Close the dry pod of a pool robot from above, and carry its two pump motors. Datum: robot centre, floor level.

The pod is laid out on a hexagon, (±60, 60), (±60, -5), (±28.5, -55.5), R13, with a 3 mm silicone cord in a groove along it, top face z 88. Its opening lies 3.4 mm inside that line, and its flange reaches 12.5 mm outside it. Screws come from below: 2.9 mm at (±17, -63.5), (±45, -44), (±68, 2), (±68, 46), (±22, 68), and 3.5 mm passing through at (±58.5, -23.5), (±50, 68.4).

Motors at (0, ±30): face z 81, boss 13 mm across and 4.5 high, 4 mm shaft going up. Each has a 2 mm steel plate on its face, with screw holes at ±17, ±15 from the shaft. Shaft seals are 11 × 6 mm, each with a 12 mm retainer. Impellers start at z 109.

Two 3 mm contact pins at (42, 30) and (42, -2), potted in epoxy, sense water; a wet lid mustn't fool them. At 2 m depth the lid bears about 240 N. Lithium cells below; 50,000 a year.

Shaft and seal must stay in line while 240 N bends the lid. So each motor is centred and held at its own seal, and moves with it.

Seal, retainer and motor boss sit in one stepped hub. The mould's core forms all three bores, which keeps them true. The seal goes in from below against a roof, and the retainer backs it against the water. Four bosses round each hub take the motor's plate.

The lid is a 3 mm plate, injection moulded in PC-ABS V0 because of the cells. Ribs stand 8.4 mm high on top and run through the hubs and screw bosses, and three beams reach 8 mm down inside. The underside stays flat over the cord, and a spigot just inside locates the lid.

The contacts stand on pillars up to z 100, 32 mm apart, with a rib between them, so water drains off and a film bridges them poorly. Two slotted tabs under a beam hold the motor leads, which are pressed in from below. The slots are open there, so they must grip: from a mouth of 1.5 mm they narrow with the draft, and squeeze the 1.6 mm leads by 0.14 to 0.18 mm where these lie. A mouth of 1.72 mm would leave the leads up to 0.08 mm of play.

The part in CadQuery (millimetres):

```python
"""Pod lid. Each motor is centred by its boss, and its plate is screwed down round that seal's hub, so that shaft and seal stay in line when the lid gives."""

import math
import cadquery as cq

PILOT = 2.3
BOSS = 6.4
BIG_CLEAR = 3.9
POD_CORNERS = ((-60, 60), (-60, -5), (-28.5, -55.5), (28.5, -55.5), (60, -5), (60, 60))  # of the hexagon that the pod is laid out on
POD_R = 13.0
POD_WALL = 3.0
LID_Z = 88.0
LID_TOP = LID_Z + POD_WALL
FLANGE = 12.5
LID_SCREWS = tuple((s * x, y) for s in (-1, 1) for x, y in ((17, -63.5), (45, -44), (68, 2), (68, 46), (22, 68)))
HANGERS = tuple((s * x, y) for s in (-1, 1) for x, y in ((58.5, -23.5), (50, 68.4)))
RIB_T = 1.8
LID_RIB_TOP, LID_RIB_FOOT, LID_BEAMS = 99.4, 80.0, (-40.0, -27.0, 27.0)  # against the water's pressure
KEEPERS = ((LID_BEAMS[-1], -34.0), (LID_BEAMS[-1], 34.0))  # slotted tabs for the motors' leads
CONTACTS = ((42.0, 30.0), (42.0, -2.0))
CONTACT_D = 3.0
CONTACT_Z = 100.0
PUMP_Y = 30.0
PUMPS = ((0, -PUMP_Y), (0, PUMP_Y))
MOTOR_Z = 81.0
MOTOR_BOSS = (13.0, 4.5)
SHAFT_D = 4.0
PLATE_T = 2.0
PLATE_HOLES = tuple((x, y) for x in (-17, 17) for y in (-15, 15))
PLATE_SCREWS = tuple((x, y + v) for _, v in PUMPS for x, y in PLATE_HOLES)
LIP_SEAL, LIP_SEAL_Z, RETAINER_D = (11.0, 6.0), 91.0, 12.0
LEAD_D = 1.6  # 0.75 mm2


def blocks(points, length, width, z0, z1, draft=0.6):
    """Blocks centred on the points, stood from z0 to z1; they narrow on the way by the draft."""
    return cq.Workplane("XY", origin=(0, 0, z0)).pushPoints(points).rect(length, width).extrude(z1 - z0, taper=draft)


def posts(points, d, z0, z1, draft=0.0):
    """Round posts or holes, d across at z0; they narrow toward z1 by the draft."""
    high = abs(z1 - z0)
    foot, way = cq.Vector(0, 0, z0), cq.Vector(0, 0, math.copysign(1, z1 - z0))
    if draft:
        post = cq.Solid.makeCone(d / 2, d / 2 - high * math.tan(math.radians(draft)), high, foot, way)
    else:
        post = cq.Solid.makeCylinder(d / 2, high, foot, way)
    return cq.Workplane(obj=cq.Compound.makeCompound([post.moved(cq.Location(cq.Vector(x, y, 0))) for x, y in points]))


def pilots(points, z0, z1, d=PILOT):
    """Screws' pilot holes from their mouths at z0, with a lead-in."""
    lead_in = posts(points, d + 0.8, z0, z0 + math.copysign(0.5, z1 - z0), 45)
    return posts(points, d + 0.08, z0, z1, 0.55).union(lead_in)


def pod_outline(z, grow=0.0):
    """The pod's hexagon at z, grown or shrunk."""
    return (
        cq.Workplane("XY", origin=(0, 0, z))
        .polyline(POD_CORNERS)
        .close()
        .offset2D(-POD_R)
        .offset2D(POD_R + grow)
    )


def lengthwise(xs, z0, z1):
    return blocks([(x, 0) for x in xs], RIB_T, 160, z0, z1)


def crosswise(ys, z0, z1):
    return blocks([(0, y) for y in ys], 160, RIB_T, z0, z1)


def lid_ribs():
    """Cross ribs and a spine on top, which drain to the sides; a grid through the motors' bosses and deep beams below."""
    grid_foot = MOTOR_Z + PLATE_T + 0.4
    xs, ys = (sorted({at[k] for at in PLATE_SCREWS}) for k in (0, 1))
    over = pod_outline(LID_TOP, 3).extrude(LID_RIB_TOP - LID_TOP, taper=20)
    under = pod_outline(LID_Z, -4.4).extrude(LID_RIB_FOOT - LID_Z, taper=3)
    on_top = lengthwise([0], LID_TOP, LID_RIB_TOP).union(crosswise(ys, LID_TOP, LID_RIB_TOP))
    below = (
        lengthwise([0, *xs], LID_Z, grid_foot)
        .union(crosswise(ys, LID_Z, grid_foot))
        .union(lengthwise(LID_BEAMS, LID_Z, LID_RIB_FOOT))
    )
    return on_top.intersect(over), below.intersect(under)


def keepers():
    """Tabs on a beam; the two leads of a motor are pressed into each slot, which is narrower than they are."""
    foot = LID_RIB_FOOT - 6
    slots = blocks(KEEPERS, 4, LEAD_D - 0.1, foot, LID_RIB_FOOT - 0.5)
    return blocks(KEEPERS, 1.6, 7, LID_RIB_FOOT, foot).cut(slots)


bore, width = LIP_SEAL
plate_top, seat = MOTOR_Z + PLATE_T, MOTOR_Z + MOTOR_BOSS[1] + 0.4
spigot = pod_outline(LID_Z, -3.7).extrude(-2.5, taper=3).cut(pod_outline(LID_Z - 3, -5.5).extrude(4))
ribs_on_top, ribs_below = lid_ribs()

lid = (
    pod_outline(LID_Z, FLANGE)
    .extrude(POD_WALL)
    .union(spigot)
    .union(posts(LID_SCREWS, BOSS, LID_TOP, 97, 1))
    .union(posts(PUMPS, bore + 5.4, LID_TOP, LID_RIB_TOP, 1))
    .union(posts(PUMPS, MOTOR_BOSS[0] + 4.4, LID_Z, plate_top, 1))
    .union(posts(PLATE_SCREWS, BOSS, LID_Z, plate_top, 1))
    .union(posts(PLATE_SCREWS, BOSS, LID_TOP, 93.6, 1))
    .union(posts(CONTACTS, CONTACT_D + 4, LID_TOP, CONTACT_Z, 2))
    .union(ribs_on_top)
    .union(ribs_below)
    .union(keepers())
)

# motors' seats, seals and shafts, then the lead-ins
lid = (
    lid.cut(posts(PUMPS, MOTOR_BOSS[0] + 0.16, plate_top, seat, 0.55))
    .cut(posts(PUMPS, RETAINER_D, seat, LIP_SEAL_Z, 0.55))
    .cut(posts(PUMPS, bore, LIP_SEAL_Z, LIP_SEAL_Z + width, 0.55))
    .cut(posts(PUMPS, SHAFT_D + 1, LID_Z, 105))
    .cut(posts(PUMPS, MOTOR_BOSS[0] + 1.2, plate_top, plate_top + 1, 30))
    .cut(posts(PUMPS, RETAINER_D + 0.8, seat, seat + 0.7, 32))
    .cut(posts(PUMPS, bore + 0.6, LIP_SEAL_Z, LIP_SEAL_Z + 0.6, 30))
)

# screws, hangers and contacts
lid = (
    lid.cut(pilots(LID_SCREWS, LID_Z, 97))
    .cut(pilots(PLATE_SCREWS, plate_top, 91.4))
    .cut(posts(HANGERS, BIG_CLEAR, LID_Z, LID_TOP))
    .cut(posts(CONTACTS, CONTACT_D + 0.3, LID_Z, CONTACT_Z, 0.55))
)

result = lid
```
